- Two identical cams, side by side on one shaft, charge the closing spring of a circuit breaker in one turn, by motor or by hand.
- Shaft: hexagon, 17 mm across flats. The cams are pressed onto it.
- Each cam pushes a roller, Ø20 and 6.6 mm wide, whose centre must go from 25 to 50 mm from the shaft's axis. Force per cam: about 0.3 kN at the start, 1 kN at the end.
- The cams are stopped at 323° of the turn by a latch that catches a Ø8 pin. The pin joins both cams, 26 mm from the axis and 125° ahead of the roller's starting place, in the sense of rotation.
- At the latch the spring itself must press the pin home. Released, the cams must let the roller drop at once.
- A fixed pillar leaves a radius of 43 mm free.
- Torque should stay even, for the hand's sake.
- Life 3,000 turns, greased. 4,000 cams a year.

The roller's path gives the radii: 25 - 10 = 15 mm at the base and 50 - 10 = 40 mm at the peak, 3 mm inside the pillar.

Between them a plain spiral would be simple, but the spring stiffens as it is charged. Over 293° it would end at 4.9 mm of lift per radian, and 2 kN on both cams would ask for about 10 N·m. This spiral rises fast at first and slowly at the end, at 3.4 mm per radian, which brings the last part down to about 7 N·m.

The peak comes at 305°. From there the radius sinks by 1.1 mm up to 324.5°, so at 323° the spring already turns the cams forward and holds the pin against the latch. Just beyond, the flank falls away steeply and frees the roller.

A roller with 1 kN on a 6 mm wide track gives about 0.9 GPa of contact pressure. Hence 16MnCr5, case hardened. The cams are milled from plate and the hexagon is broached. The pin's seat is ground after hardening, so that both cams stay in step.

The roller leaves over the edge at 326° with nearly the full 1 kN. A sharp edge, even broken by 0.1 mm, would see about 8 GPa and crumble. Hence its radius of 1 mm, which brings the pressure down to about 2.6 GPa and doesn't reach the roller's place at the latch.

The part in FreeCAD (millimetres):

```python
"""Charging cam. It turns about x, from y toward z, and angles count from y. The roller starts at 2 degrees, so the pin at 127 stands 125 ahead of it."""

import math
import FreeCAD as App
import Part
from FreeCAD import Vector

DOWEL_SEAT = 7.98
CAM_BASE = 15
CAM_PEAK = 40
CAM_PEAK_AT = 305
CAM_EDGE_AT = 326
CAM_T = 6
CAM_PIN_R = 26
CAM_PIN_AT = 127
CAM_SEAT = 16.96
CAM_FILLET = 6.5
CAM_ROUNDING = 1  # a sharp edge would crumble under the leaving roller


def polar(radius, angle, x=0):
    return Vector(x, radius * math.cos(math.radians(angle)), radius * math.sin(math.radians(angle)))


def make_charging_cam():
    """A spiral rises to the peak, sinks a little so that the spring drives it onto the latch, and drops away."""
    start = 12
    rise = [polar(CAM_BASE + (CAM_PEAK - CAM_BASE) * (1.3 * k / 20 - 0.3 * (k / 20) ** 2), -start - (CAM_PEAK_AT - start) * k / 20) for k in range(21)]
    edge, foot = polar(CAM_PEAK - 1.2, -CAM_EDGE_AT), polar(CAM_BASE, 45)

    # The fillet at the foot touches the drop and the base circle from outside
    along = (edge - foot).normalize()
    out = along.cross(Vector(1, 0, 0))
    offset = foot.dot(out) + CAM_FILLET
    centre = out * offset + along * math.sqrt((CAM_BASE + CAM_FILLET) ** 2 - offset ** 2)
    on_drop = centre - out * CAM_FILLET
    on_base = centre * (CAM_BASE / (CAM_BASE + CAM_FILLET))
    middle = centre + ((on_drop - centre) + (on_base - centre)).normalize() * CAM_FILLET

    # The rounding of the edge touches the peak's arc and the drop from inside
    crest = polar(CAM_PEAK - 0.4, -(CAM_PEAK_AT + CAM_EDGE_AT) / 2)
    peak = Part.Circle(rise[-1], crest, edge)
    depth = (foot - peak.Center).dot(out) - CAM_ROUNDING
    round_centre = peak.Center + out * depth + along * math.sqrt((peak.Radius - CAM_ROUNDING) ** 2 - depth ** 2)
    round_start = round_centre + (round_centre - peak.Center).normalize() * CAM_ROUNDING
    round_end = round_centre + out * CAM_ROUNDING
    round_middle = round_centre + ((round_start - round_centre) + (round_end - round_centre)).normalize() * CAM_ROUNDING

    spiral = Part.BSplineCurve()
    spiral.interpolate(rise)
    track = Part.Wire([
        spiral.toShape(),
        Part.Arc(rise[-1], crest, round_start).toShape(),
        Part.Arc(round_start, round_middle, round_end).toShape(),
        Part.LineSegment(round_end, on_drop).toShape(),
        Part.Arc(on_drop, middle, on_base).toShape(),
        Part.Arc(on_base, polar(CAM_BASE, 0), rise[0]).toShape(),
    ])
    face = Part.Face(track)
    piece = face.extrude(Vector(CAM_T / 2, 0, 0)).fuse(face.extrude(Vector(-CAM_T / 2, 0, 0))).removeSplitter()

    corner = CAM_SEAT / 2 / math.cos(math.radians(30))
    hexagon = Part.makePolygon([polar(corner, 60 * (k % 6), -CAM_T) for k in range(7)])
    seat = Part.Face(hexagon).extrude(Vector(2 * CAM_T, 0, 0))
    pin = Part.makeCylinder(DOWEL_SEAT / 2, 2 * CAM_T, polar(CAM_PIN_R, CAM_PIN_AT, -CAM_T), Vector(1, 0, 0))
    return piece.cut(seat).cut(pin)


result = make_charging_cam()
Part.show(result)
```
